- Carries force between a damper piston and a slanting link in a prosthetic knee.
- Datum: the rod's seat in the piston, z = 0, knee straight.
- Piston: 9 mm locating recess, M4 screw from below; no air may leak along the screw.
- Link: 4 mm thick, on a 4 mm pin at z = 57.85, pulling at 40 degrees from the rod's axis.
- Fixed bush round the rod: seal and wiper for a 9 mm rod from z = 4.5 to 11; above z = 11.5 a guide of 9.5 mm bore up to z = 57.5, slotted on one side for the link.
- Stroke: 40.3 mm down, 2.2 mm up.
- Pull along the rod: about 910 N (20 bar on the piston's 467 mm² round the rod, less 25 N from the return spring), so 1190 N along the link and 770 N sideways. The side push must not reach the seal.
- One to two million strides a year; 600 rods.

The sideways 770 N would wear the seal if the sealed length carried it. So the rod has two diameters: 8.97 mm through the seal, and a 9.47 mm crosshead at the top that alone rubs in the guide.

The crosshead starts 5.5 mm below the pin. After the full 40.3 mm stroke its lower edge is at z = 12.05, still 0.5 mm above the lower end of the guide's bore. A 4.4 mm slot forks it round the link, leaving cheeks of 2.5 mm. The pin hole is 3.985 mm, so the 4 mm pin is a press fit.

At the foot an M4 thread takes the piston screw: 910 N on 8.8 mm² is about 103 MPa. A recess 6.7 mm wide and 0.8 mm deep holds an O-ring that seals round the screw.

The rod is turned from stainless 420, milled for the fork, skin-hardened to about 50 HRC and ground, since both diameters slide.

The part in CadQuery (millimetres):

```python
"""Piston rod."""

import math
import cadquery as cq

PIVOT_E = cq.Vector(31, 179)  # the link's far pivot, as (x, z) in the knee, whose z = 0 lies 84.5 below the rod's seat; PISTON_Z counts from there too
CYLINDER_LINK_L = 48  # the slanting link, from pivot to pivot
PIVOT_F = cq.Vector(0, PIVOT_E.y - math.sqrt(CYLINDER_LINK_L**2 - PIVOT_E.x**2))  # cylinder link and piston rod
LEAD_IN = 0.3
RUN = 0.03
LINK_PIN_D = 4
LINK_PIN_GRIP = 0.015
COARSE = {4: 0.7, 6: 1, 10: 1.5}  # thread pitches
ROD_D, ROD_TAPER_L, ROD_CHAMFER, ROD_TAP_L, ROD_DRILL_L = 9, 0.8, 1, 10, 13
CROSSHEAD_D, CROSSHEAD_UNDER_PIN = 9.5, 5.5  # hardened: it alone takes the link's side push, and stays above wiper and seal
ROD_OVER_PIN, ROD_UNDER_PIN, ROD_FORK_CORNER = 4.5, 4.5, 0.5
PISTON_Z = 76.3
PISTON_L = 9
PISTON_PILOT = 0.8
PISTON_SCREW_D = 4
SCREW_SEAL_D = 6.7
SLIDING_SQUEEZE, RESTING_SQUEEZE = 0.11, 0.2
SLIDING_SEALS = ("rod", "piston")
SEALS = {"rod": (9, 1.5), "piston": (23, 1.5), "screw": (4.5, 1), "barrel": (16, 1), "base": (25, 1.5), "assist": (19, 1), "valve": (2.5, 1)}
DRILL_POINT = 118
FORK_SLOT_W = 4.4


def point_depth(d, inner_d=0):
    """Length of a drill's cone between two diameters."""
    return (d - inner_d) / 2 / math.tan(math.radians(DRILL_POINT / 2))


def tap_drill(d):
    return d - COARSE[d]


def squeezed(seal):
    """Thickness of an O-ring's cord when fitted."""
    return SEALS[seal][1] * (1 - (SLIDING_SQUEEZE if seal in SLIDING_SEALS else RESTING_SQUEEZE))


ROD_Z = PISTON_Z + PISTON_L - PISTON_PILOT
ROD_PIN_AT = PIVOT_F.y - ROD_Z


def turned(*corners):
    """Half the section of a round piece, from corners given as (diameter, z)."""
    return cq.Workplane("XZ").polyline([(d / 2, z) for d, z in corners]).close()


def rod_section():
    d, head, bore = ROD_D - RUN, CROSSHEAD_D - RUN, tap_drill(PISTON_SCREW_D)
    low, top = ROD_PIN_AT - CROSSHEAD_UNDER_PIN, ROD_PIN_AT + ROD_OVER_PIN
    return turned((SCREW_SEAL_D, 0), (d - 2 * LEAD_IN, 0), (d, ROD_TAPER_L), (d, low - ROD_TAPER_L), (head, low), (head, top - ROD_CHAMFER),
                  (head - 2 * ROD_CHAMFER, top), (0, top), (0, ROD_DRILL_L + point_depth(bore)), (bore, ROD_DRILL_L), (bore, ROD_TAP_L), (PISTON_SCREW_D, ROD_TAP_L),
                  (PISTON_SCREW_D, squeezed("screw")), (SCREW_SEAL_D, squeezed("screw")))


fork_slot = (
    cq.Workplane("XY", origin=(0, 0, ROD_PIN_AT - ROD_UNDER_PIN))
    .box(2 * CROSSHEAD_D, FORK_SLOT_W, 2 * CROSSHEAD_D, centered=(True, True, False))
    .edges("|X")
    .fillet(ROD_FORK_CORNER)
)
pin_hole = (
    cq.Workplane("XZ", origin=(0, 0, ROD_PIN_AT))
    .circle((LINK_PIN_D - LINK_PIN_GRIP) / 2)
    .extrude(CROSSHEAD_D, both=True)
)

result = rod_section().revolve(360, (0, 0, 0), (0, 1, 0)).cut(fork_slot).cut(pin_hole)
```
